Between the seats of a lunar rover a hollow column leads cables up to the roof, and its open front needs a cover that comes off for work on them. The column's two side sheets have outer faces 220 mm apart and end in upright front edges; each has three M6 nuts, 28 mm behind that edge, at heights of 1,180, 1,590 and 2,000 mm above the ground. The cover has room between heights of 1,130 and 2,044 mm, may be pushed by a suited hand with 830 N, and is made twice a year.

A flat cover would need flanges on the column to screw into. A channel brings its own: it slips over the two side sheets, and six screws enter from the sides, where they are in nobody's way.

I bend it from 3 mm 5052, 910 mm tall and 226 mm wide outside. The flanges lap the side sheets by 45 mm, which leaves metal all round the screws. Their holes are 7.5 mm for M6, to take up the bends' error.

The inside of each bend has a radius of 4.5 mm. If the front lay against the sheets' edges, those corners would ride on the radius, so I keep 5 mm between them.

A push in the middle gives 830 × 220 / 4 = 45,650 N mm. Over a band 220 mm high that is 138 MPa, which the hard sheet bears without a rib.

The model, in OpenSCAD:

```openscad
// Spine front, drawn in its place on the rover: x runs forward from the rover's middle, z up from the ground. The side sheets' front edges are at SPINE_X.

$fn = 96;

COVER_HOLE = 7.5;
SKIN = 3;
TUNNEL_Y = 110;
HEADER_Z = 2080;
SPINE_X = -435;
SPINE_FOOT = 1130;
SPINE_SCREWS = [for (z = [1180, 1590, 2000]) [SPINE_X - 28, z]];
eps = 0.1;


// A block from back to face, y to either side, with its two front corners rounded.
module outline(back, face, y, radius) {
    hull() {
        translate([back, -y])
            square([face - radius - back, 2 * y]);
        for (side = [-1, 1])
            translate([face - radius, side * (y - radius)])
                circle(radius);
    }
}


// Section of a sheet bent into a channel, open to the back: the sizes are to its outside, and the inside radius is 1.5 t.
module folded(back, face, y, t) {
    difference() {
        outline(back, face, y, 2.5 * t);
        outline(back - eps, face - t, y - t, 1.5 * t);
    }
}


// Holes along y, through both flanges.
module drill(points, d, length) {
    for (p = points)
        translate([p[0], 0, p[1]])
            rotate([90, 0, 0])
                cylinder(d = d, h = length, center = true);
}


module front() {  // comes off for the cables behind it
    y = TUNNEL_Y + SKIN;
    face = SPINE_X + 8;
    difference() {
        translate([0, 0, SPINE_FOOT])
            linear_extrude(HEADER_Z - SPINE_FOOT - 40)
                folded(SPINE_X - 45, face, y, SKIN);
        drill(SPINE_SCREWS, COVER_HOLE, 2 * (y + eps));
    }
}

front();
```
